This is the right-hand wall of a bench sharpener's welded housing. Heights are from the bench, depths from the machine's middle.

- Front and rear panels, 1.5 mm: outer faces at ±122 mm up to height 162, sloping to ±92 at 211, then upright to the cover's underside at 233.5. Their edges have notches at heights 30 to 50 and 133 to 159.
- Bearing housing: 34 mm spigot at height 213, M5 screws 30 mm either side.
- Motor nose: 32 mm, at height 131, moving 2 mm up and down.
- Pivot rod: 8 mm, at height 131, 57 to the rear.
- Cord gland: M20, at height 39, 78 to the front.
- Two rubber feet, 12 high, M5: 43 outside the wall, at ±106.

The bearing puts up to 380 N on the wall, each foot about 50 N. A 200 mm wheel turns 9 mm outside, around height 213. Splashes are common. We need 4,000 a year.

Wall and foot support are one piece of 2 mm DC01 sheet, so no bracket has to be welded on. The bottom turns outward into a 58 mm ledge at height 12, which rests on the feet and passes well under the wheel. Two darts, 9 mm up the wall and 14 mm out, stiffen the bend against the feet's load.

All the wall's holes are laser cut in the flat; a die then forms bend and darts together. Tabs on the edges enter the panels' notches and locate the wall for welding. The motor's slot is 34 x 36 mm: 1 mm free at each side and 2 mm above and below, for the nose's movement. The bearing hole is 34.4 mm, with 6.4 mm holes beside it for clinch nuts. The plate also has a 13 mm bench hole. The opposite wall has four stepped slots, where a water tray hangs. Nothing hangs here, so this wall does without them: each would be an open hole of about 225 mm² that lets splashes into the housing, and the front two would lie straight above the cord gland and its mains wires. Black powder coat protects the sheet from splashes.

The part in CadQuery (millimetres):

```python
"""Right end plate."""

import math
import cadquery as cq

HALF_W, HALF_D, NECK_Y = 95, 122, 92
FOOT_H, KNEE_Z, NECK_Z, TOP_Z = 12, 162, 211, 235
PLATE_T, SKIN_T = 2, 1.5  # the walls bend with an inside radius of one thickness
WALL_TOP = TOP_Z - SKIN_T
LEDGE_W, LEDGE_CORNER, BENCH_HOLE = 58, 8, 13
FOOT_X, FOOT_Y = 138, 106
DART_Y, DART_H, DART_L, DART_FLANK = 61, 9, 14, 35
TABS = [(30, 50), (133, 159)]  # from z, to z
SLOT_Y, SLOT_ZS = 89, (123, 151)  # outer side and floors of the tray slots
SLOT_W, SLOT_DROP, WINDOW_W, WINDOW_H = 6, 9.5, 16, 10.5
CLINCH_M5 = (5, 6.4, 8.7, 2)
CLINCH_HOLE = CLINCH_M5[1]
M5_CLEAR = 5.5
SHAFT_Z = 213
CUP_D = 34
CUP_SCREW_Y = 30
TYRE_D = 155
NOSE_D = 32
SPINDLE_D, TYRE_DENT = 10, 0.5  # at the working pressure of 200 N
MOTOR_Z = SHAFT_Z - (TYRE_D + SPINDLE_D) / 2 + TYRE_DENT
PIVOT_Y = 57
NOSE_PLAY = 2
PIVOT_HOLE = 8.2
GLAND_Y = -78
GLAND_Z = 39
GLAND_D = 20


def tan(degrees):
    return math.tan(math.radians(degrees))


def wall_line(inset):
    """Bottom, knee, neck and top of the rear wall as (y, z), inset from its outer face."""
    drop = inset * math.tan(math.atan2(HALF_D - NECK_Y, NECK_Z - KNEE_Z) / 2)
    return [(HALF_D - inset, FOOT_H + inset), (HALF_D - inset, KNEE_Z - drop), (NECK_Y - inset, NECK_Z - drop), (NECK_Y - inset, WALL_TOP)]


def end_plate_outline():
    """The end plate seen along x, as a block from -LEDGE_W to LEDGE_W."""
    bottom, *side = wall_line(SKIN_T)
    right = [(bottom[0], 0), *side]
    left = [(-y, z) for y, z in reversed(right)]
    outline = cq.Workplane("YZ", origin=(-LEDGE_W, 0, 0)).polyline(right + left).close().extrude(2 * LEDGE_W)
    for z, radius in ((KNEE_Z, SKIN_T), (NECK_Z, 2 * SKIN_T)):
        corners = cq.selectors.BoxSelector((-1, -HALF_D, z - 1), (1, HALF_D, z))
        outline = outline.edges("|X").edges(corners).fillet(radius)
    for low, high in TABS:
        tab = cq.Workplane(origin=(0, 0, low)).box(2 * LEDGE_W, 2 * HALF_D, high - low, centered=(True, True, False))
        outline = outline.union(tab)
    return outline


def end_plate_holes(driven):
    holes = cq.Workplane("YZ", origin=(-LEDGE_W, 0, 0))
    if not driven:  # the water tray hangs on the opposite wall only
        slot = [(0, 0), (SLOT_W, 0), (SLOT_W, SLOT_DROP), (WINDOW_W, SLOT_DROP), (WINDOW_W, SLOT_DROP + WINDOW_H), (0, SLOT_DROP + WINDOW_H)]
        for floor in SLOT_ZS:
            for side in (-1, 1):
                holes = holes.polyline([(side * (SLOT_Y - y), floor + z) for y, z in slot]).close()
    holes = (
        holes.pushPoints([(-CUP_SCREW_Y, SHAFT_Z), (CUP_SCREW_Y, SHAFT_Z)])
        .circle(CLINCH_HOLE / 2)
        .pushPoints([(0, SHAFT_Z)])
        .circle(CUP_D / 2 + 0.2)
        .pushPoints([(PIVOT_Y if driven else -PIVOT_Y, MOTOR_Z)])
        .circle(PIVOT_HOLE / 2)
    )
    if driven:
        holes = (
            holes.pushPoints([(0, MOTOR_Z)])  # the motor's nose swings in this slot
            .slot2D(2 * NOSE_PLAY + NOSE_D, NOSE_D + 2, 90)
            .pushPoints([(GLAND_Y, GLAND_Z)])
            .circle(GLAND_D / 2 + 0.25)
        )
    return holes.extrude(2 * LEDGE_W)


LEDGE_HOLES = [(FOOT_X - HALF_W, -FOOT_Y, M5_CLEAR), (FOOT_X - HALF_W, FOOT_Y, M5_CLEAR), (FOOT_X - HALF_W, 0, BENCH_HOLE)]


def end_plate_form(inset):
    """All that lies outside the wall and above the ledge, grown by inset."""
    z = FOOT_H + PLATE_T
    form = (
        cq.Workplane()
        .box(LEDGE_W + 20 + inset, 2 * HALF_D + 40, TOP_Z + inset, centered=(False, True, False))
        .translate((-inset, 0, z - inset))
        .edges("|Y and <X and <Z")
        .fillet(PLATE_T + inset)
    )
    tip = (2 * PLATE_T - inset) / math.cos(math.radians(DART_FLANK)) - 2 * PLATE_T
    base = tip - 30 * tan(DART_FLANK)
    dart = (
        cq.Sketch()
        .polygon([(0, tip), (-30, base), (30, base), (0, tip)])
        .vertices(">Y")
        .fillet(2 * PLATE_T - inset)
        .reset()
    )
    for y in (-DART_Y, DART_Y):
        plane = cq.Plane(origin=(0, y, z + DART_H), xDir=(0, 1, 0), normal=(DART_L, 0, -DART_H))
        form = form.cut(cq.Workplane(plane).placeSketch(dart).extrude(60, both=True))
    return form


driven = True

plate = (
    end_plate_form(PLATE_T)
    .cut(end_plate_form(0))
    .intersect(end_plate_outline().cut(end_plate_holes(driven)))
    .edges("|Z")
    .edges(">X")
    .chamfer(LEDGE_CORNER)
)
for x, y, d in LEDGE_HOLES:
    plate = plate.cut(cq.Workplane(origin=(x, y, FOOT_H)).circle(d / 2).extrude(2 * PLATE_T))

result = plate
```
